Design the insulator of a high-voltage feedthrough for an ion pump. It holds a live rod in the middle of an earthed sleeve and closes the vacuum between them.

Heights are from the sleeve's lower end; air is below, vacuum above.

- Sleeve, Kovar: bore 16.1 mm up to 4 mm, 15 mm up to 18 mm, then 16.1 mm again.
- Terminal cap, Kovar, live: a cup with an 11.1 mm bore, its floor at −21 mm and its rim at −18.5 mm.
- Rod, steel: 7 mm across, from the cap's floor up through the sleeve. It is fixed to the cap, not to this part.
- The joints to both Kovar parts are permanent and vacuum-tight.
- Stand 7.7 kV between rod and sleeve, on the air side and in vacuum.
- Bear 1 bar, bakes at 350 °C, and 1 Nm of torque between sleeve and cap.
- Release no gas into ultra-high vacuum.
- Make 400 a year.

Voltage, vacuum and a 350 °C bake together point to alumina, which also grows nearly as little as Kovar. It is pressed, fired, ground where it is brazed, and metallised there so that the braze wets it.

The main body is 16 mm across and 22 mm long. The top 4 mm sit in the sleeve, with the shoulder against its ledge, so air pressure pushes the ceramic onto its seat. The other 18 mm stand bare in air, which gives 7.7 / 18 = 0.43 kV/mm; this is to be tested.

In vacuum, a flat end would leave only 3.75 mm of surface between the sleeve and the bore round the rod. An 11 mm nose, 14 mm long, stretches that to 2 + 14 + 1.75 = 17.75 mm.

Below, an 11 mm spigot, 3 mm long, fits the cap. It is the weakest section in torsion, at 16 × 1000 × 11 / (π × (11⁴ − 7.5⁴)) = 4.9 MPa.

The 7.5 mm bore leaves the rod 0.25 mm a side, so the steel can grow without touching.

The model, in build123d:

```python
"""Ceramic. z = 0 is the main body's lower face, 18 mm below the sleeve's lower end; z points up, to the vacuum.

stock: what is left for grinding on the faces that are brazed."""

from build123d import *

INLET_CHAMFER = 1
CERAMIC_D, CERAMIC_L, CERAMIC_BORE, NOSE_D, NOSE_L, SPIGOT_L = 16, 22, 7.5, 11, 14, 3
ON_FACE = (Align.CENTER, Align.CENTER, Align.MIN)
stock = 0

with BuildPart() as ceramic:
    with Locations((0, 0, CERAMIC_L / 2)):
        Cylinder(CERAMIC_D / 2 + stock, CERAMIC_L + 2 * stock)
    chamfer(ceramic.edges().sort_by(Axis.Z)[0], INLET_CHAMFER + stock)
    Cylinder(NOSE_D / 2, CERAMIC_L + NOSE_L, align=ON_FACE)
    Cylinder(NOSE_D / 2 + stock, 2 * (SPIGOT_L + stock))
    Hole(CERAMIC_BORE / 2)

result = ceramic.part
```
